Spatter and dust must be kept off the motor and gears in the head of a welding machine's boom. The hood spans the 106 mm between two flat cheeks that it is joined to. Measured from the torch's vertical turning axis and the head's underside, the gear case reaches 44 mm forward and 53 mm up; the motor, 60 mm square, stands 67.5 mm behind the axis and reaches 231 mm up; the boom's end is 182 mm behind. A 16 mm torch cable, wrapped to 20 mm, drops straight down the axis and turns and sways a little as the torch turns. It mustn't chafe. Annual quantity: 60.

The tall motor stands behind and the low gear case in front, so the cover can slope down over the cable's way. I fold one strip of 2 mm DC01, 106 mm wide, with two bends: a front 102 mm high, a slope, and a flat top at 237 mm that runs back to the boom. Inside, 1 mm remains before the gear case and 4 mm over the motor.

The cable enters through the slope. A square box would need the same hole in its flat top, where falling spatter collects.

Because the sheet leans 31° from plumb there, a round hole would look narrow from above. I cut a slot 64 by 28 mm along the slope, centred on the axis. With a rubber edge it leaves some 28 by 24 mm seen from above, enough for the wrapped cable to sway. The laser cuts it before folding.

The model, in build123d:

```python
"""Head hood. Welded between the cheeks; the torch cable enters through the slot in its slope."""

from build123d import *

SHEET = 2
BOOM_XS = (-1095, 1028)
FLANGE_T = 12
HEAD_X = 1222
HEAD_W = 106
HEAD_H = 237
HEAD_NOSE = 47
HEAD_NOSE_H = 102
HEAD_CROWN = -35
HOOD_SLOT = (64, 28)
HEAD_BACK = BOOM_XS[1] + FLANGE_T - HEAD_X
CUT = Mode.SUBTRACT


def folded(plane, middle_line, t):
    """The section of a bent sheet, with an inside radius of one thickness."""
    with BuildSketch(plane) as sketch:
        with BuildLine():
            FilletPolyline(*middle_line, radius=1.5 * t)
        trace(line_width=t)
    return sketch.sketch


HEAD_OUTLINE = [(HEAD_NOSE, 0), (HEAD_NOSE, HEAD_NOSE_H), (HEAD_CROWN, HEAD_H), (HEAD_BACK, HEAD_H)]


def hood_entry():
    """Where the torch axis meets the hood's slope, in the middle of the sheet."""
    slope = Vector(HEAD_CROWN - HEAD_NOSE, 0, HEAD_H - HEAD_NOSE_H).normalized()
    knee = Vector(HEAD_NOSE - SHEET / 2, 0, HEAD_NOSE_H - SHEET / 2)
    return Plane(knee + slope * (knee.X / -slope.X), x_dir=slope, z_dir=(slope.Z, 0, -slope.X))


middle = [(x - SHEET / 2 * (x > HEAD_BACK), z - SHEET / 2 * (z > 0)) for x, z in HEAD_OUTLINE]
with BuildPart() as hood:
    extrude(folded(Plane.XZ, middle, SHEET), HEAD_W / 2, both=True)
    with BuildSketch(hood_entry()):
        SlotOverall(*HOOD_SLOT)
    extrude(amount=3 * SHEET, both=True, mode=CUT)

result = hood.part
```
